- Job: holds the filter over the blower in a fume extractor, so that only filtered air reaches the blower. Mm: x forward, y from the centreline, z above the bench.
- Filter: 140 square, centre x 104, y 0, underside z 63, on foam 6 wide and 4.05 thick as fitted; pressed with 7 N.
- Blower below: inlet 66 across at x 122, y 25, top z 43, sealed by foam 4.05 thick as fitted; suction 490 Pa. No finger may touch the wheel with the filter out.
- Base: ST2.9 bosses at x 52 and 168, y ±88, z 14. Room x 18 to 195, y ±102.7. Bulkhead 2 thick under this part's front wall, top at z 34. Cable grommet, hole 8 in a 1.5 panel, half in the bulkhead and half in this part: x 187, y −57, z 34.
- Lid: closes on a foam strip lying at z 75; its braces fill the rear corners, x under 30, |y| over 89.5.
- Key console: ST2.9 at x 181.5, y −47, z 87.
- 8,000 a year.

Any joint between filter and blower is a possible leak, so seat, well and inlet are one injection moulding in ABS, 2.5 mm thick. Only the two foams are left to seal.

The filter seat is 141 mm square, 0.5 mm a side, and flares at the top to lead the cassette in. Inside its ledge a 127 mm square well drops another 9.4 mm. There the air can gather and cross to the inlet, which is off centre.

Eight bars at 7.8 mm pitch, with three across them, guard the inlet. The gaps stay under 6 mm.

The screws sit at the bottom of four deep wells, because the bosses are at z 14 and the sealing face at z 75. The wells also stand as legs. The mould parts at z 47 and the outer walls taper 1° both ways from there, so there are no undercuts and no slides.

The part in CadQuery (millimetres):

```python
"""Deck."""

from math import radians, sqrt, tan
import cadquery as cq

HALF = 106
RIM = 40.2
REAR = 14.5
WALL = 3
REAR_WALL = 3.5
GAP = 0.3
DRAFT = 1
SLOPE = tan(radians(DRAFT))
EAR_Y = 94
CHEEK = 4.2
END_PLAY = 0.5
KNUCKLE_END = EAR_Y - END_PLAY
BRACE_X = 30
PILOT, BOSS_D, CLEAR = 2.3, 6.2, 3.2  # ST2.9
GROMMET_HOLE = 8
GROMMET_D = 12
PANEL_T = 1.5
BLOWER_AT = cq.Vector(122, 25, 10)
BLOWER_H = 33
INLET_D = 66
FILTER = 140
FILTER_X = 104
FILTER_Z = 63
LEAD_IN = 1.2
DECK_X, DECK_Z, DECK_PARTING, DECK_WALL = (REAR + REAR_WALL + 0.4, 188), (34, 75), 47, 2.5
DECK_SCREWS, DECK_SEAT = [(x, y) for x in (52, 168) for y in (-88, 88)], 14
FITTED_T = 4.05
SEAL_W = 6
WELL_Z, LEDGE_Z = BLOWER_AT.z + BLOWER_H + FITTED_T, FILTER_Z - FITTED_T
THROAT_R, GUARD_BAR, GUARD_H, GUARD_PITCH = INLET_D / 2 + 1, 2.2, 7, 7.8  # slots under 6 keep fingers off the wheel
BULKHEAD_T, CABLE_Y = 2, -57
BULKHEAD_X = DECK_X[1] - (DECK_PARTING - DECK_Z[0]) * SLOPE - BULKHEAD_T / 2
CABLE_AT = cq.Vector(BULKHEAD_X + (BULKHEAD_T - PANEL_T) / 2, CABLE_Y, DECK_Z[0])
KEY_Y = -47
CONSOLE_Z = (87, 102)
CONSOLE_FOOT = (181.5, KEY_Y)


def side(z, inset=0):
    """(y, z) on the drafted side wall."""
    return HALF - inset - abs(z - RIM) * SLOPE, z


def pad(at, w, h, r, depth, draft=DRAFT):
    """A rounded block that is w x h at its foot and narrows upwards."""
    x, y, z = at
    sections = []
    for up, d in ((0, 0), (depth, depth * tan(radians(draft)))):
        section = cq.Sketch().rect(w - 2 * d, h - 2 * d)
        if r:
            section = section.vertices().fillet(r - d)
        sections.append(section.moved(cq.Location(cq.Vector(x, y, z + up))))
    return cq.Workplane().placeSketch(*sections).loft(ruled=True)


def pegs(places, d, tip, root, plane=cq.Plane.named("XY"), draft=DRAFT / 2):
    """Drafted bosses or cored holes, d across at the tip."""
    long = abs(tip - root)
    cone = cq.Solid.makeCone(
        d / 2 + long * tan(radians(draft)), d / 2, long,
        cq.Vector(0, 0, 0), cq.Vector(0, 0, 1 if tip > root else -1),
    )
    return (
        cq.Workplane(plane)
        .workplane(offset=root)
        .pushPoints(places)
        .eachpoint(lambda loc: cone.moved(loc))
    )


def grommet_seat():
    """A hole in a thinned panel, half in the bulkhead and half in the deck."""
    at = cq.Plane.named("YZ", CABLE_AT.toTuple())
    return [pegs([(0, 0)], GROMMET_HOLE, -2, 2, at), pegs([(0, 0)], GROMMET_D + 2, -PANEL_T / 2, -3, at)]


def deck_outline(inset, z, draft):
    d = inset + (z - DECK_PARTING) * tan(radians(draft))
    x0, x1, y = DECK_X[0] + d, DECK_X[1] - d, side(DECK_PARTING, WALL + GAP)[0] - d
    notch_x, notch_y = BRACE_X + 0.5 + d, KNUCKLE_END - CHEEK - d
    half = [(x1, y), (notch_x, y), (notch_x, notch_y), (x0, notch_y)]
    points = half + [(x, -y) for x, y in reversed(half)]
    outline = cq.Sketch().polygon(points + points[:1]).vertices().fillet(1)
    return outline.moved(cq.Location(cq.Vector(0, 0, z)))


def deck_wells(grow):
    """Filter seat, suction well and screw wells."""
    seat, well = FILTER + 1 + 2 * grow, FILTER - 2 * SEAL_W - 1 + 2 * grow
    return [
        pad((FILTER_X, 0, LEDGE_Z - grow), seat, seat, 2 + grow, 30, -DRAFT),
        pad((FILTER_X, 0, WELL_Z + DECK_WALL - grow), well, well, 3 + grow, 30, -DRAFT).edges("<Z").fillet(1),
        pegs(DECK_SCREWS, 8 + 1.6 * grow, DECK_SEAT + DECK_WALL - grow, DECK_Z[1] + 1, draft=DRAFT),
    ]


def deck_room(inset):
    sections = [deck_outline(inset, z, DRAFT) for z in (DECK_SEAT - 1, DECK_Z[1] - inset)]
    room = cq.Workplane().placeSketch(*sections).loft()
    for well in deck_wells(inset):
        room = room.cut(well)
    return room


def make_deck():
    lower, upper = (
        cq.Workplane().placeSketch(deck_outline(0, DECK_PARTING, 0), deck_outline(0, z, draft)).loft()
        for z, draft in zip(DECK_Z, (-DRAFT, DRAFT))
    )
    deck = lower.union(upper)
    deck = deck.union(pegs(DECK_SCREWS, 8 + 1.6 * DECK_WALL, DECK_SEAT, DECK_PARTING, draft=DRAFT))
    for hollow in [deck_room(DECK_WALL), *deck_wells(0)]:
        deck = deck.cut(hollow)
    deck = deck.cut(
        pad((FILTER_X, 0, DECK_Z[1] - 2 * LEAD_IN), FILTER + 1, FILTER + 1, 2, 3 * LEAD_IN, -32)
    )  # leads the filter in
    deck = deck.cut(pegs(DECK_SCREWS, CLEAR, DECK_SEAT + 3, DECK_SEAT - 1))
    for hole in grommet_seat():
        deck = deck.cut(hole)
    deck = deck.union(pegs([CONSOLE_FOOT], BOSS_D, CONSOLE_Z[0], DECK_Z[1]))
    deck = deck.cut(pegs([CONSOLE_FOOT], PILOT - 0.1, DECK_Z[1], CONSOLE_Z[0]))
    # blower inlet with its finger guard
    x, y = BLOWER_AT.x, BLOWER_AT.y
    deck = deck.cut(pegs([(x, y)], 2 * THROAT_R, WELL_Z - 1, WELL_Z + GUARD_H, draft=DRAFT))
    for across, bars, pitch in ((False, 8, GUARD_PITCH), (True, 3, 2 * GUARD_PITCH)):
        for at in [(i - (bars - 1) / 2) * pitch for i in range(bars)]:
            long = 2 * sqrt((THROAT_R + 4) ** 2 - at ** 2)
            if across:
                bar = pad((x, y + at, WELL_Z), long, GUARD_BAR, 0, GUARD_H, 0.6)
            else:
                bar = pad((x + at, y, WELL_Z), GUARD_BAR, long, 0, GUARD_H, 0.6)
            deck = deck.union(bar)
    return deck


result = make_deck()
```
